The panning head of a care robot turns on a hollow spindle, and this part holds the spindle's bearings on the neck plate. Heights count from the plate's top face. The stack is two 35 x 47 x 7 bearings with a 16 mm spacer between them. The plate has a 43 mm bore, which carries the lower outer ring, and four 4.5 mm holes on a 58 mm circle, at 45 degrees to the front. Two 4 mm holes in the plate, at 30 mm radius and 103 degrees to either side of the front, take the lower ends of the stop pins. Above the bearings the spindle is 38 mm across, up to a 52 mm flange that begins at 35 mm. A 4 mm pin sticks out of the flange at 38 mm height, to a radius of 33 mm, and points forward when the head does; the head must be caught just beyond 90 degrees each way. A servo bracket begins 46 mm from the axis. Loads are 20 N sideways at 350 mm height and 2 N m of turning torque at the stops. Yearly need: five.

Both bearings need one true bore, so I turn a plain ring from 6061 bar, 70 mm across and 33 mm high. The 47 mm seat is 30 mm deep, exactly the stack. A lip with a 43 mm bore closes the top, and the plate closes the bottom, so no retaining rings are needed for the outer rings. The lip leaves 2.5 mm round the spindle, and the flange passes 2 mm above.

The bearings' middles are 23 mm apart, so a 20 N push at 350 mm loads the upper one with about 20 x 346/23 = 300 N. On its seat that is under 1 MPa.

The 11.5 mm wall has room for four M4 threads, 10 mm deep from below, and for two 4 mm through holes for stop pins. These lie at 30 mm radius, 103 degrees from the front. Two 4 mm pins meet about 8 degrees before their centres would, so the head stops at 95. Each pin then takes 2/0.03 = 67 N.

The part in OpenSCAD (millimetres):

```openscad
// Neck housing.

$fn = 96;

EPS = 0.01;

PITCH = 0.7;  // M4
NECK_PLATE_BORE = 43;
DOWEL_D = 4;
LEAD_IN = 0.5;
NECK_BEARING_D = 47;
NECK_BEARING_W = 7;
NECK_SPACER_L = 16;
NECK_STACK = 2 * NECK_BEARING_W + NECK_SPACER_L;
HOUSING_D = 70;
HOUSING_H = 33;
HOUSING_PCD = 58;
HOUSING_THREAD = 10;
STOP_R = 30;
STOP_ANGLE = 103;

// Places its children at an angle from the front, counter-clockwise from above.
module polar(r, angle) {
    rotate([0, 0, angle]) translate([0, -r, 0]) children();
}

module on_circle(pcd, start = 45, count = 4) {
    for (k = [0 : count - 1])
        rotate([0, 0, start + k * 360 / count]) translate([pcd / 2, 0, 0]) children();
}

function pilot_depth(depth) = depth + 3 * PITCH;

// A blind tapped hole, down from its mouth, with the pilot and the drill's point.
module tapped(d, depth) {
    r = (d - PITCH) / 2;
    end = pilot_depth(depth);
    rotate_extrude()
        polygon([
            [0, EPS], [d / 2, EPS], [d / 2, -depth],
            [r, -depth], [r, -end], [0, -end - 0.6 * r]
        ]);
}

module neck_housing() {
    seat = NECK_BEARING_D / 2;
    out = HOUSING_D / 2;
    lip = NECK_PLATE_BORE / 2;

    difference() {
        rotate_extrude($fn = 192)
            polygon([
                [seat + LEAD_IN, 0], [out - LEAD_IN, 0], [out, LEAD_IN],
                [out, HOUSING_H], [lip, HOUSING_H], [lip, NECK_STACK],
                [seat, NECK_STACK], [seat, LEAD_IN]
            ]);

        on_circle(HOUSING_PCD)
            rotate([180, 0, 0]) tapped(4, HOUSING_THREAD);

        for (s = [1, -1])
            polar(STOP_R, s * STOP_ANGLE)
                translate([0, 0, -EPS]) cylinder(d = DOWEL_D, h = HOUSING_H + 2 * EPS);
    }
}

neck_housing();
```
